A toy robot's right hand is split along its middle plane; this is the rear half. Its front half and a soft set of fingers are given. The datum is the centre of the forearm's open end, which closes with a 1.6 mm wall. That wall has an opening 18.2 mm wide and 7.1 mm deep on this side of the split, and the hand must hang in it and not come out under 70 N. All fingers start on the split plane. Their roots are 6.2 mm thick at the start and widen to 7.7 mm at 2 mm short of the knuckles. They start 2.2 mm inward and 16.5 mm down, 5.6 mm outward and 16.8 mm down, and 11.2 mm outward and 14.8 mm down. Their knuckles lie 2.9 mm inward and 28.6 mm down, 8.3 mm outward and 27 mm down, and 16.4 mm outward and 22.2 mm down. The thumb starts 10.6 mm inward and 7.6 mm down, and its knuckle lies 12.9 mm inward and 14.6 mm down. A 2.4 mm web joins them, the thumb by a stem that narrows from 4.8 mm, at 11.2 mm inward and 10.6 mm down, to 4.7 mm, at 3 mm inward and 11.2 mm down. The front half's screw boss, 4.4 mm across, passes through the web at 3.5 mm outward and 13 mm down, and ends 1.2 mm behind the split. Behind the web, the fingers leave a round of 7.2 mm free about the boss's axis. The thread-forming screw is 2.2 x 6.5 mm, with a pan head 4.2 mm across and 1.8 mm high. We need 200,000 a year for indoor play.

The hand is trapped, not glued: a neck fills the forearm's opening, and behind the wall it widens into a 2.4 mm flange, 22 mm across. When the forearm closes, the flange cannot pass. If this half took the whole 70 N, its hollow neck, with 1.5 mm walls, would see 70/43 = 1.6 MPa. The dome's 1.5 mm roof, which carries the neck along 31 mm, works harder, since it bends. Even if it reached 6 mm to the dome's wall all round, as it does at the back, it would see 70/31 × 6/2 × 6/1.5² = 18 MPa, under half of the 40 MPa or so that ABS bears.

Below the wall a quarter dome of 14.6 mm radius covers the joint, and a flat palm 5.2 mm deep covers the web. The wall is 1.5 mm, in ABS, which is tough and moulds this shape well. The neck's sides lean 3°, because the halves of the mould shut on each other there.

The finger seats copy the roots with 0.08 mm of play. A tube round the screw ends on the web's face, so one screw holds both halves and the fingers. Its floor is 2 mm thick, and the screw head sinks just below the palm.

The part in CadQuery (millimetres):

```python
"""Palm right."""

import math
import cadquery as cq


def sin(degrees):
    return math.sin(math.radians(degrees))


def cos(degrees):
    return math.cos(math.radians(degrees))


def tan(degrees):
    return math.tan(math.radians(degrees))


DRAFT, SHUT_OFF = 0.6, 3                                               # faces along the pull; sides of windows, where steel shuts on steel
THIN_WALL = 1.6
SCREW_CLEAR = 2.4
BOSS_D = 4.4
WELL_D = 4.8
WELL_TUBE_D = 7.2
WELL_FLOOR = 2.0
WRIST_NECK, WRIST_FLANGE = (9, 7), (11, 8.4, 2.4)                      # half width, half depth, thickness
DOME_RADIUS, DOME_HEIGHT, HAND_WALL = 14.6, 11, 1.5
HAND_OUTLINE = [(-7.4, -4), (11.6, -4), (16.4, -17, 0.8), (6, -21.4, 22), (-7.4, -21.2, 0.8)]
PALM_DEPTH, PALM_SCREW = 5.2, (3.5, -13)
FINGER_D = 7.4
WEB_THICK = 2.4
FINGERS = [((-2.2, -16.5), (-2.9, -28.6)), ((5.6, -16.8), (8.3, -27)),
           ((11.2, -14.8), (16.4, -22.2)), ((-10.6, -7.6), (-12.9, -14.6))]      # root, knuckle


def outline(points, at, grow=0.0):
    """The wire at y = at round clockwise corners (x, z) or (x, z, radius), moved outward by grow."""
    flat = [cq.Vector(p[0], p[1]) for p in points]
    path = cq.Workplane("XZ", origin=(0, at, 0))
    for k, p in enumerate(flat):
        a, b = (p - flat[k - 1]).normalized(), (flat[(k + 1) % len(flat)] - p).normalized()
        corner = p + cq.Vector(-a.y - b.y, a.x + b.x) * (grow / (1 + a.dot(b)))
        stops = [corner]
        if len(points[k]) > 2:
            turn, radius = a.getAngle(b), max(points[k][2] + grow, 0.1)
            leg, rise = radius * math.tan(turn / 2), radius * (1 / math.cos(turn / 2) - 1)
            stops = [corner - a * leg, corner + (b - a).normalized() * rise, corner + b * leg]
        stops = [(q.x, q.y) for q in stops]
        path = path.lineTo(*stops[0]) if k else path.moveTo(*stops[0])
        if len(stops) > 1:
            path = path.threePointArc(stops[1], stops[2])
    return path.close().val()


def prism(points, start, end, draft, grow=0.0):
    """The outline drawn out along y from start to end, narrowing by the draft angle."""
    return cq.Solid.makeLoft([outline(points, start, grow), outline(points, end, grow - abs(end - start) * tan(draft))], True)


def oblong(u0, u1, v0, v1):
    return [(u0, v1), (u1, v1), (u1, v0), (u0, v0)]


def arch(z, half, y, depth, lean):
    """Half an ellipse at height z, standing on the line y; lean is its draft at that line."""
    lean = min(lean * depth, 0.4 * half)
    turns = [k * 180 / 240 for k in range(241)]
    fine = [cq.Vector((half - lean * sin(t)) * cos(t), y + depth * sin(t), z) for t in turns]
    run = [0]
    for a, b in zip(fine, fine[1:]):
        run.append(run[-1] + (b - a).Length)
    points, i = [fine[0]], 0
    for k in range(1, 12):
        s = run[-1] * k / 12
        while run[i + 1] <= s:
            i += 1
        points.append(fine[i] + (fine[i + 1] - fine[i]) * ((s - run[i]) / (run[i + 1] - run[i])))
    points.append(fine[-1])
    ways = [cq.Vector(-lean, way * depth, 0).normalized() * (run[-1] / 12) for way in (1, -1)]
    edge = cq.Edge.makeSpline(points, tangents=ways, parameters=list(range(13)), scale=False)
    return cq.Wire.assembleEdges([edge, cq.Edge.makeLine(points[-1], points[0])])


def evened(rows, grow, count):
    """Rows (z, radius) at even steps on curves through the given ones that never overshoot, moved outward by grow, with their steepness."""
    steps = [math.dist(a, b) for a, b in zip(rows, rows[1:])]
    rates = [[(v - u) / h for u, v in zip(a, b)] for a, b, h in zip(rows, rows[1:], steps)]
    slopes = [rates[0], *([2 * p * q / (p + q) if p * q > 0 else 0 for p, q in zip(a, b)] for a, b in zip(rates, rates[1:])), rates[-1]]
    laid, out = [], []
    for i in range(count):
        s, k = i * sum(steps) / (count - 1), 0
        while k < len(steps) - 1 and s > steps[k]:
            s, k = s - steps[k], k + 1
        t, h = s / steps[k], steps[k]
        laid.append([(1 + 2 * t) * (1 - t) ** 2 * a + t * (1 - t) ** 2 * h * p + t * t * (3 - 2 * t) * b + t * t * (t - 1) * h * q
                     for a, b, p, q in zip(rows[k], rows[k + 1], slopes[k], slopes[k + 1])])
    for k, (z, radius) in enumerate(laid):
        a, b = laid[max(k - 1, 0)], laid[min(k + 1, count - 1)]
        flare = math.atan((b[1] - a[1]) / (b[0] - a[0]))
        out.append((z - grow * math.sin(flare), radius + grow * math.cos(flare), min(1 / math.cos(flare), 3)))
    return out


def skin(rows, grow=0.0, count=16, draft=1.5):
    """The smooth rear half of a round body along z through rows (z, radius), which runs a little past y = 0."""
    past = 0.15 * grow - 1.6
    return cq.Solid.makeLoft([arch(z, radius, past, radius - past, steep * tan(draft)) for z, radius, steep in evened(rows, grow, count)])


def notch(start, end, wall=0.0):
    """The outline of the wrist from y = start to end, inside the wall. Its sides lean, since the halves of the mould shut on each other there."""
    a, b = (WRIST_NECK[0] - wall / cos(SHUT_OFF) - y * tan(SHUT_OFF) for y in (start, end))
    return [(a, start), (b, end), (-b, end), (-a, start)]


def capsule(start, end, d_start, d_end):
    """A finger joint with round ends, between the centres of those ends."""
    way = end - start
    length, a, b = way.Length, d_start / 2, d_end / 2
    joint = (
        cq.Workplane("XZ")
        .moveTo(0, -a)
        .threePointArc((a * sin(45), -a * cos(45)), (a, 0))
        .lineTo(b, length)
        .threePointArc((b * sin(45), length + b * cos(45)), (0, length + b))
        .close()
        .revolve(360, (0, 0), (0, 1))
    )
    plane = cq.Plane(origin=start, xDir=cq.Vector(0, 1, 0).cross(way), normal=way)
    return joint.val().moved(cq.Location(plane) * cq.Location((0, 0, 0), (0, 0, 1), 40))


def finger_seats(grow):
    """The room of the fingers in the hand, and of the stem that ties the thumb to the web. The two outer fingers share a seat."""
    joints = [[cq.Vector(x, 0, z) for x, z in finger] for finger in FINGERS]
    roots = [capsule(root, knuckle - (knuckle - root).normalized() * 2, FINGER_D - 1.2 + 2 * grow, FINGER_D + 0.3 + 2 * grow)
             for root, knuckle in joints]
    thumb = FINGERS[-1][0]
    stem = capsule(cq.Vector(thumb[0] - 0.6, 0, thumb[1] - 3), cq.Vector(-3, 0, thumb[1] - 3.6), 4.8 + 2 * grow, 4.7 + 2 * grow)
    between = [(p + q) * 0.5 for p, q in zip(joints[1], joints[2])]
    return [*roots, stem, capsule(*between, 4 + 2 * grow, 4.2 + 2 * grow)]


def hand_body(grow):
    rows = [(-DOME_HEIGHT * sin(angle), DOME_RADIUS * cos(angle)) for angle in (84, 72, 56, 38, 18, -8)]
    fence = prism(oblong(-30, 30, -30, -0.1), -3, 55, DRAFT, grow + 3 * tan(DRAFT))
    plate = prism(HAND_OUTLINE, 0.2 * grow - 0.5, PALM_DEPTH + grow, 2, grow)
    return cq.Workplane(obj=skin(rows, grow, 10)).intersect(fence, clean=False).union(plate, clean=False)


# the left hand's palm, with half of the wrist dome
inside = THIN_WALL + 0.15
hand = (
    hand_body(0)
    .cut(hand_body(-HAND_WALL), clean=False)
    .cut(cq.Workplane("XY").box(400, 200, 500).translate((0, -100, 0)), clean=False)
)

# neck and flange in the forearm's open end
neck = cq.Workplane("XY", origin=(0, 0, -0.8)).polyline(notch(0, WRIST_NECK[1])).close().extrude(inside + 0.5 + 0.8)
flange = prism(oblong(-WRIST_FLANGE[0], WRIST_FLANGE[0], inside, inside + WRIST_FLANGE[2]), 0, WRIST_FLANGE[1], DRAFT)
wrist_bore = (
    cq.Workplane("XY", origin=(0, 0, -3))
    .polyline(notch(HAND_WALL - 2, WRIST_NECK[1] - HAND_WALL, HAND_WALL))
    .close()
    .extrude(33)
    .edges("|Z and >Y")
    .fillet(2 - HAND_WALL)
)
hand = hand.union(neck, clean=False).union(flange, clean=False).cut(wrist_bore, clean=False)
hand = cq.Workplane(obj=hand.val().cut(*finger_seats(0.08)))

# the seat of the boss, the screw's hole, and the well that its head lies in
meet, root = WEB_THICK / 2, PALM_DEPTH - 0.5
screw = cq.Plane(origin=(PALM_SCREW[0], 0, PALM_SCREW[1]), xDir=(0.6, 0, 0.8), normal=(-0.8, 0, 0.6))
tube = (WELL_TUBE_D - 0.4) / 2
post = (
    cq.Workplane(screw)
    .polyline([(0, meet), (tube, meet), (tube + (root - meet) * tan(DRAFT), root), (0, root)])
    .close()
    .revolve(360, (0, 0), (0, 1))
)
length = 48
seat, floor, mouth = BOSS_D / 2 + 0.1, meet + WELL_FLOOR, meet + length
well = (
    cq.Workplane(screw)
    .polyline([(0, meet - 1), (seat + 0.2, meet - 1), (seat, meet), (SCREW_CLEAR / 2, meet), (SCREW_CLEAR / 2, floor), (WELL_D / 2, floor),
               (WELL_D / 2 + length * tan(DRAFT), mouth), (0, mouth)])
    .close()
    .revolve(360, (0, 0), (0, 1))
)
hand = hand.union(post, clean=False).cut(well, clean=False)

result = hand.mirror("YZ")
```
